A fixed PTFE adapter joins the rotating shaft of a rotary evaporator to its glass bulb. This nut holds the adapter on the end of a steel sleeve. Lengths are from the sleeve's end face.

- Sleeve: M42 × 1.5 outside thread over the first 16 mm, then a 3 mm relief, then a plain 42 mm diameter.
- Adapter: a flange 39.4 mm across and 4 mm thick lies on the end face. Beyond it the body is 33 mm across, and the nut must pass over it.
- PTFE creeps, so the nut needs 4 mm of further travel for tightening.
- Glass and liquid may pull sideways with 30 N, 94 mm beyond the end face.
- Undone and tightened by bare hand for cleaning.
- Ethanol, acetone and water may drip on it.
- Quantity: 1,500 a year.

This nut is undone by hand at every cleaning and gets splashed with solvent. Glass-filled PA6 stands ethanol and acetone, and moulding gives the thread and the grip in one shot. The core unscrews from the thread.

The thread is 19 mm long, of which 15 mm engage. It ends 4 mm before the sleeve's plain diameter, which is the travel asked for.

The floor is 3 mm thick, with a bore of about 33.7 mm that passes the adapter's body and still covers almost 3 mm of its flange all round. The sideways pull lifts one edge of the flange with 30 × 94 / 39.4 = 72 N. Spread over a quarter of the rim, with a 2.7 mm lever, it bends the floor with about 4 MPa.

For the fingers the outside is 59 mm across, with 24 ribs. Solid, its 8.5 mm of plastic round the thread would sink and warp. A ring-shaped hollow divides it into walls of 2.3 to 2.9 mm.

The part in CadQuery (millimetres):

```python
"""Union nut, about the z axis. The sleeve's end face is at z = -86, and the sleeve runs from there toward +z."""

import cadquery as cq

DRAFT = 1
BEARING_D = 42
SLEEVE_END = -86


def ribs(r, z0, z1, size, groups, each, step, first=0):
    """Groups of flat-topped grip ribs that thin from z0 to z1."""
    angles = [first + 360 * g / groups + step * (k - (each - 1) / 2) for g in range(groups) for k in range(each)]
    plane = cq.Plane(origin=(r, 0, z0), xDir=(0, 1, 0), normal=(0, 0, z1 - z0))
    rib = cq.Workplane(plane).polygon(6, 2 * size).extrude(abs(z1 - z0), taper=DRAFT)
    return [rib.rotate((0, 0, 0), (0, 0, 1), a) for a in angles]


UNION_FROM, UNION_TO, UNION_R = SLEEVE_END - 7, SLEEVE_END + 15, 29.5

floor = SLEEVE_END - 4
nut = (
    cq.Workplane("XZ")
    .polyline([
        (16.8, UNION_FROM), (UNION_R - 0.6, UNION_FROM), (UNION_R, UNION_TO), (UNION_R - 2.4, UNION_TO),
        (UNION_R - 2.8, floor), (23.9, floor), (23.5, UNION_TO),
        (BEARING_D / 2, UNION_TO), (BEARING_D / 2, floor), (16.9, floor),
    ])
    .close()
    .revolve(360, (0, 0, 0), (0, 1, 0))
)

# Groove floor, then the outer bottom edge
nut = nut.edges("%CIRCLE").filter(lambda e: abs(e.Center().z - floor) < 0.1 and e.radius() > 23).fillet(1)
nut = nut.faces("<Z").edges(cq.selectors.RadiusNthSelector(-1)).fillet(4)

for rib in ribs(UNION_R - 0.5, UNION_TO, UNION_FROM + 5, 1.3, 6, 4, 6.5):
    nut = nut.union(rib)

result = nut
```
